This is the housing that tilts between a welding robot's fork arms and holds the last axis's drive. Datum: tilt axis along y, fork's middle at y = 0, tool toward −x.

- Fork: inner faces at y = ±38, crotch at x = 84; swing ±130°.
- Tilt drive: a 48 mm output disc with its face at y = −32; eight M3 and a 3 mm pin on a 36 mm circle, screwed from inside.
- Support: a 45 mm spigot, 4 mm long, with its flange at y = 36 and six M3 screws on 52 mm.
- Last drive: seats at x = −66 with a 53.96 mm boss 15 mm long and eight M3 on 64 mm; its 40 mm square motor reaches x = 49, its plug y = 26.
- Rear cover at x = 60: M3 at y = ±29, z = ±39.
- Zero setting: 4 mm gauge holes 5 mm deep, on the −z side at x = 0, y = 22 to pair with the fork's, and on the +y side at x = −58, z = 0 to pair with the tool flange's.
- Load: 34 N m peak about the tilt axis.
- Splashes and spatter.
- 300 a year.

The body swings with every move, so it should be light, and it wraps a motor, so it is hollow. A356 sand-cast on one core gives that shape with only a pattern and a core box; four sides are then milled.

The side faces stand at y = ±36, 2 mm from each fork arm. Rear corners at x = 60, z = ±45 sweep a 75 mm radius, inside the crotch at 84.

The cored room is 50 × 64 mm and lies 3 mm toward +y, which makes way for the motor's plug. That also leaves 14 mm of wall on the drive's side: 4 mm goes to the output's seat, 2 mm to facing the screws from inside, and 8 mm remains under their heads. The 45 mm bore for the support serves as the way in for that cutter. At the front a 54.00 mm bore centres the last drive. On its 53.96 mm boss that leaves the 0.04 mm of play meant for a seat; the boss has its play taken off already, so a 54.04 mm bore would leave 0.08 mm, twice as much.

CAD program (build123d, mm):

```python
"""Wrist body."""

import math
from functools import cache
from typing import NamedTuple
from build123d import *

X, Y, Z = Vector(1, 0, 0), Vector(0, 1, 0), Vector(0, 0, 1)
STOCK, RIM_STOCK = 3, 2  # machining stock at front, rear and in the bores, and on the two side faces
DRAFT = 1  # degrees
LEAD = 0.5  # lead-in chamfer of seats and spigots
PLAY = 0.04  # between spigot and seat; it comes off the spigot, unless that is a bought unit's
PITCH = {2: 0.4, 3: 0.5, 4: 0.7, 5: 0.8, 6: 1, 8: 1.25, 10: 1.5, 20: 2.5}
CLEAR = {3: 3.4, 4: 4.5, 5: 5.5, 6: 6.6, 8: 9, 10: 11}
WRIST_PIN = (3, 8)
ZERO_HOLE = (4, 5)  # a pair on each axis lines up at its zero, and takes the two pins of a setting gauge


class Servo(NamedTuple):
    side: float
    pcd: float
    screw: int
    flange_t: float
    pilot_d: float
    shaft_d: float
    shaft_l: float
    key: float
    end_screw: int
    stator_l: float
    brake_l: float
    encoder_l: float
    plug_h: float
    tapped: bool = False


class Reducer(NamedTuple):
    flange_d: float
    flange_t: float
    pcd: float
    n: int
    screw: int
    pilot_d: float
    pilot_l: float
    body_d: float
    body_l: float
    out_d: float
    out_z: float
    out_pcd: float
    out_angles: tuple
    out_screw: int
    in_d: float
    in_from: float
    in_to: float
    bore: float = 0  # hollow units
    in_pcd: float = 0
    in_screw: int = 0
    pin: tuple = ()  # the output's dowel: diameter, length, angle on the screw circle
    grease: tuple = ()  # radius and angle of the inlet in the output, then of the outlet in the case


def evenly(n, start=0):
    return tuple(start + 360 * k / n for k in range(n))


SERVO_40 = Servo(40, 46, 4, 5, 30, 8, 25, 3, 3, 56, 26, 18, 6)
RED_5 = Reducer(78, 7, 70, 8, 3, 0, 0, 62, 15.5, 48, 22, 36, evenly(8), 3, 10, -17, 10, pin=(*WRIST_PIN, 22.5))
RED_6 = Reducer(72, 7, 64, 8, 3, 38, 5, 54, 24, 45, 28, 34, evenly(8, 22.5), 3, 14, -14, 20, pin=(*WRIST_PIN, 0))


class Adapter(NamedTuple):
    """The plate between a servo and its reducer; z = 0 is the reducer's seat."""

    servo: Servo
    reducer: Reducer
    flange_t: float
    boss_d: float
    length: float
    seal_d: float
    seal_w: float
    thread_l: float
    outlet_z: float = 0  # the spent grease leaves here


ADAPTER_6 = Adapter(SERVO_40, RED_6, 4, 54, 19, 24, 6, 7)
J5_SEAT_Y = -54
TRUNNION_SPIGOT_D = 45
TRUNNION_PCD = 52
BODY_FRONT, BODY_REAR, BODY_HALF_W, BODY_HALF_H, BODY_HUB_R = -66, 60, 36, 45, 50
BODY_ROOM = (50, 64)
BODY_COVER_SCREW = (29, 39)


def facing(way, at=(0, 0, 0)):
    """The plane through at whose normal is way."""
    return Plane(Vector(at), x_dir=Y if abs(way.X) > 0.9 else X, z_dir=way)


def side_plane(y):
    """The plane at y on which a sketch's x and y are the piece's x and z."""
    return Plane.XZ.offset(-y)


def polar(r, angle):
    return r * math.cos(math.radians(angle)), r * math.sin(math.radians(angle))


def ring(at, way, pcd, angles):
    return [facing(way, at).from_local_coords((*polar(pcd / 2, a), 0)) for a in angles]


def four(at, way, a, b):
    return [facing(way, at).from_local_coords((i * a, j * b, 0)) for i, j in ((1, 1), (-1, 1), (-1, -1), (1, -1))]


def polygon(points):
    return Face(Wire.make_polygon([(x, y, 0) for x, y in points]))


def rounded(w, h, r, at=(0, 0)):
    with BuildSketch() as sketch:
        with Locations(at):
            if w == h == 2 * r:
                Circle(r)
            elif min(w, h) == 2 * r:
                SlotOverall(max(w, h), 2 * r, rotation=0 if w > h else 90)
            elif r:
                RectangleRounded(w, h, r)
            else:
                Rectangle(w, h)
    return sketch.face()


def prism(face, plane, a, b, mode=Mode.ADD):
    """Extrudes a sketch on plane from a to b along its normal."""
    return extrude(plane.offset(a) * face, b - a, dir=plane.z_dir, mode=mode)


def drafted(face, plane, length, mode=Mode.ADD, taper=DRAFT):
    """Extrudes a sketch from plane, narrowing as it goes; a negative length goes against the normal."""
    face, way = plane * face, plane.z_dir * math.copysign(1, length)
    return extrude(face if face.normal_at().dot(way) > 0 else -face, abs(length), taper=taper, mode=mode)


def turned(profile, plane=Plane.XY, mode=Mode.ADD):
    """Revolves (radius, height) points about the plane's normal; a third number rounds that corner."""
    face = polygon([p[:2] for p in profile])
    for p in profile:
        if len(p) > 2:
            face = face.fillet_2d(p[2], [face.vertices().sort_by_distance((p[0], p[1], 0))[0]])
    return revolve(plane.location * Plane.XZ.location * face, Axis(plane.origin, plane.z_dir), mode=mode)


def rod(d, a, b, plane=Plane.XY, mode=Mode.ADD):
    return prism(rounded(d, d, d / 2), plane, a, b, mode)


class Holes(NamedTuple):
    """Holes of one size; points are their mouths, way leads out. Kinds: through, blind, tap, tap through, ream, ream through, sink."""

    points: list
    way: Vector
    d: float
    depth: float
    kind: str = "through"

    @property
    def drill(self):
        """Diameter and depth of the drilled hole."""
        if self.kind == "tap":
            return round(self.d - PITCH[self.d] + 0.001, 1), self.depth + 3 * PITCH[self.d]
        if self.kind == "tap through":
            return round(self.d - PITCH[self.d] + 0.001, 1), self.depth
        if self.kind.startswith("ream"):
            return round(self.d - (0.2 if self.d <= 13 else 0.5), 1), self.depth + 0.5 * (self.kind == "ream")
        return self.d, self.depth

    def cutters(self):
        r, (d, deep), above = self.d / 2, self.drill, 0 if self.kind == "sink" else 0.5
        end = [(d / 2, -self.depth), (d / 2, -deep), (0, -deep - 0.3 * d)] if self.kind in ("tap", "ream") else [(0, -self.depth - 0.3 * d * (self.kind == "blind"))]
        section = Plane.XZ * polygon([(0, above), (r, above), (r, -self.depth), *end])
        return [facing(self.way, p) * Solid.revolve(section, 360, Axis.Z) for p in self.points]

    def reversed(self, thickness):
        """The same through holes, seen from the other face."""
        return Holes([Vector(p) - self.way * thickness for p in self.points], -self.way, self.d, thickness)

    def screws(self, frame, grip):
        """Places of the screws that go into these holes through grip."""
        return [frame * facing(self.way, Vector(p) + self.way * grip).location for p in self.points]

    def threads(self):
        return [{"male": False, "d": self.d, "pitch": PITCH[self.d], "from": list(Vector(p)), "to": list(Vector(p) - self.way * self.depth)} for p in self.points]


class Pocket(NamedTuple):
    """A machined face or seat: its floor's middle, the way out, a diameter or (w, h, r), and the height cleared. mouth: height of the lead-in chamfer."""

    at: tuple
    way: Vector
    size: object
    height: float = STOCK + 2
    mouth: float = 0

    @property
    def shape(self):
        return self.size if isinstance(self.size, tuple) else (self.size, self.size, self.size / 2)

    def cutters(self):
        plane = facing(self.way, self.at)
        cutters = [plane * Solid.extrude(rounded(*self.shape), Z * self.height)]
        if self.mouth:
            cutters.append(plane.offset(self.mouth - LEAD - 1) * Solid.make_cone(self.size / 2 - 1, self.size / 2 + LEAD, LEAD + 1))
        return cutters


def pin_hole(pin, at, way, pcd, angle, through=0):
    """The reamed hole for one half of a dowel; way leads out of the face that it clocks."""
    return Holes(ring(at, way if sum(way) > 0 else -way, pcd, (angle,)), way, pin[0], through or pin[1] / 2 + 0.5, "ream through" if through else "ream")


def output_pin_hole(red, at, way, through=0):
    return pin_hole(red.pin, at, way, red.out_pcd, red.pin[2], through)


def zero_hole(at, way, through=0):
    return Holes([at], way, ZERO_HOLE[0], through or ZERO_HOLE[1], "ream through" if through else "ream")


def machine(*features):
    """Cuts holes and pockets into the piece that is being built."""
    for feature in features:
        add(feature.cutters(), mode=Mode.SUBTRACT)


J5_OUT_Y = J5_SEAT_Y + RED_5.out_z
BODY_CUTS = {
    "near face": Pocket((0, -BODY_HALF_W, 0), -Y, 96),
    "output seat": Pocket((0, J5_OUT_Y, 0), -Y, RED_5.out_d + PLAY, 5, BODY_HALF_W + J5_OUT_Y),
    "output screw holes": Holes(ring((0, J5_OUT_Y, 0), Y, RED_5.out_pcd, RED_5.out_angles), -Y, CLEAR[3], 10),
    "far face": Pocket((0, BODY_HALF_W, 0), Y, 96),
    "trunnion seat": Pocket((0, J5_OUT_Y + 8, 0), Y, TRUNNION_SPIGOT_D, BODY_HALF_W - J5_OUT_Y - 7, BODY_HALF_W - J5_OUT_Y - 8),
    "trunnion threads": Holes(ring((0, BODY_HALF_W, 0), Y, TRUNNION_PCD, evenly(6)), Y, 3, 8, "tap through"),
    "front face": Pocket((BODY_FRONT, 0, 0), -X, (90, 110, 10)),
    "adapter seat": Pocket((BODY_FRONT + 18, 0, 0), -X, ADAPTER_6.boss_d, 19, 18),  # the play is off the adapter's boss
    "reducer threads": Holes(ring((BODY_FRONT, 0, 0), -X, RED_6.pcd, evenly(RED_6.n, 22.5)), -X, RED_6.screw, 7, "tap"),
    "rear face": Pocket((BODY_REAR, 0, 0), X, (90, 110, 10)),
    "cover threads": Holes(four((BODY_REAR, 0, 0), X, *BODY_COVER_SCREW), X, 3, 7, "tap"),
    "pin hole": output_pin_hole(RED_5, (0, J5_OUT_Y, 0), -Y),
    "J5 zero hole": zero_hole((0, 22, 0.5 - BODY_HUB_R), -Z),
    "J6 zero hole": zero_hole((BODY_FRONT + 8, BODY_HALF_W - 0.5, 0), Y),
}


@cache
def wrist_skin():
    front, rear = BODY_FRONT - STOCK, BODY_REAR + STOCK
    with BuildPart() as skin:
        for way in (1, -1):
            drafted(rounded(rear - front, 2 * BODY_HALF_H, 2, ((front + rear) / 2, 0)), side_plane(0), way * (BODY_HALF_W - 0.5))
        r, half = BODY_HUB_R, BODY_HALF_W + RIM_STOCK
        turned([(0, -half), (r - 8, -half), (r - 0.7, 6 - half), (r, 0), (r - 0.7, half - 6), (r - 8, half), (0, half)], facing(Y))
    return skin.part


@cache
def wrist_casting():
    with BuildPart() as casting:
        add(wrist_skin())
        prism(rounded(*BODY_ROOM, 5, (3, 0)), Plane.YZ, BODY_FRONT + 16, BODY_REAR + 10, Mode.SUBTRACT)
        rod(ADAPTER_6.boss_d - 2 * STOCK, BODY_FRONT - 10, BODY_FRONT + 17, facing(X), Mode.SUBTRACT)
        rod(TRUNNION_SPIGOT_D - 2 * STOCK, 0, BODY_HALF_W + 5, facing(Y), Mode.SUBTRACT)
    return casting.part


@cache
def make_wrist_body():
    with BuildPart() as body:
        add(wrist_casting())
        machine(*BODY_CUTS.values())
    return body.part


result = make_wrist_body()
```
